- Job: keeps parts apart along the 12 mm axle of a robot's driven wheel. One sits between the inner rings of two 6201 bearings, a second between the outer bearing and the wheel's hub.
- Axle seat: 12.01 mm, ground.
- Gap to fill: 6 mm in both places. The bearings' outer rings are also held 6 mm apart.
- Bearing inner rings: 18.4 mm outside; the seals start there and must not be touched.
- The hub's face is aluminium, with its bore chamfered to 13 mm and a keyway 4 mm wide that reaches 7.8 mm from the centre.
- An M5 screw in the axle's end clamps the whole stack, with up to 7 kN.
- Turns with the axle at up to 150 rpm, in a dry room.
- Two wheels a robot, so 600 a year.

Clamping decides this ring. It must stay the same length under 7 kN, so it is steel; the free-cutting grade suits a small turned part in hundreds. Zinc plating keeps off rust.

The outside is 16 mm, 2.4 mm less than the bearing's inner ring, so it stays clear of the seal. The bore is 12.2 mm and slides over the ground seat without scraping it. That leaves 84 mm² of section, and 7 kN gives 83 MPa. On the hub's face, less chamfer and keyway, the contact is 62 mm², about 113 MPa, which hard aluminium bears.

The 6 mm length must match the spacing of the outer rings. If it differs by more than the bearings' play, the clamped stack loads the balls sideways. One length serves both places, so the fitter cannot mix them up.

CAD program (build123d, mm):

```python
"""Inner spacer."""

from build123d import *

BEARING_D = 12
SPACER_L = 6
COLLAR_D = 16
UP = (Align.CENTER, Align.CENTER, Align.MIN)


def drum(d, z0, z1, mode=Mode.ADD, at=(0, 0)):
    """A round length along z of the part at hand."""
    with Locations((*at, z0)):
        Cylinder(d / 2, z1 - z0, align=UP, mode=mode)


INNER_SPACER = (COLLAR_D, BEARING_D + 0.2)


def ring(outside, bore, length):
    with BuildPart() as part:
        drum(outside, 0, length)
        drum(bore, 0, length, Mode.SUBTRACT)
    return part.part


result = ring(*INNER_SPACER, SPACER_L)
```
